Design the floor contact for the legs of a hi-hat stand: three per stand, 60,000 a year.

The leg ends in two steel strips lying face to face, together 12 × 6.1 mm. They lean 12° from vertical, lower end outwards, and are straight for the last 50 mm. The middle of their square-cut end is 15.8 mm above the floor.

It must stand flat on wood, tile or carpet without marking them, and stop the leg from skating. Up to 50 N comes down on one foot when the stand is put down carelessly. It also gets dragged and pulled, and must stay on with no separate fastener. People see it, so no sharp edges.

Grip, no marks and no fastener all point to a rubber boot stretched over the strips. Its pocket is 11.3 × 5.4 mm, 0.7 under the pair each way, and 38 mm deep for a long hold.

The sole is cut 12° off square to the leg, so it lies flat while the strips lean. It measures 35 × 28 mm with 5 mm rounded edges, which leaves about 22 × 17 on the floor, as the walls lean in above it. Under 50 N that is some 0.15 MPa, gentle on a wooden floor. About 15 mm of rubber lies below the steel corners, so they won't cut through soon.

Upwards the boot narrows to a sleeve and a short neck with walls of at least 3.3 mm, which keep the squeeze.

It is compression-moulded, and the rubber gives enough to pull it off the core.

The model, in CadQuery:

```python
"""Foot. The origin is the middle of the strips' end, 15.8 above the floor; z runs up along the strips, x outwards."""

from math import cos, radians
import cadquery as cq

SPLAY = 36
FOOT_TILT = 12
STRIP_W = 12
STRIP_T = 3.04
KINK_S = 338
SHIN = 58
LEG_Z = 346
TIP_Z = LEG_Z - KINK_S * cos(radians(SPLAY)) - SHIN * cos(radians(FOOT_TILT))
FOOT_NECK = 7
FOOT_SOCKET, FOOT_SQUEEZE = 38, 0.7
SOLE = cq.Location((0, 0, -TIP_Z / cos(radians(FOOT_TILT))), (0, 1, 0), FOOT_TILT)  # the floor, seen from a foot


def rounded(long, wide, r):
    return cq.Sketch().rect(long, wide).vertices().fillet(r).reset()


# toe and sleeve
foot = (
    cq.Workplane("XY")
    .placeSketch(
        rounded(35, 28, 11).moved(SOLE * cq.Location((-0.5, 0, 0))),
        rounded(22, 22, 6).moved(SOLE * cq.Location((-5, 0, 23))),
        rounded(20.5, 21, 5).moved(cq.Location((0, 0, FOOT_SOCKET - FOOT_NECK))),
    )
    .loft(ruled=True)
)
foot = foot.faces("<Z").edges().fillet(5)

# neck
neck = (
    cq.Workplane("XY", origin=(0, 0, FOOT_SOCKET - FOOT_NECK))
    .placeSketch(rounded(18.5, 18, 3))
    .extrude(FOOT_NECK, taper=2)
)
socket = cq.Workplane("XY").rect(STRIP_W - FOOT_SQUEEZE, 2 * STRIP_T - FOOT_SQUEEZE).extrude(FOOT_SOCKET)

result = foot.union(neck).cut(socket)
```
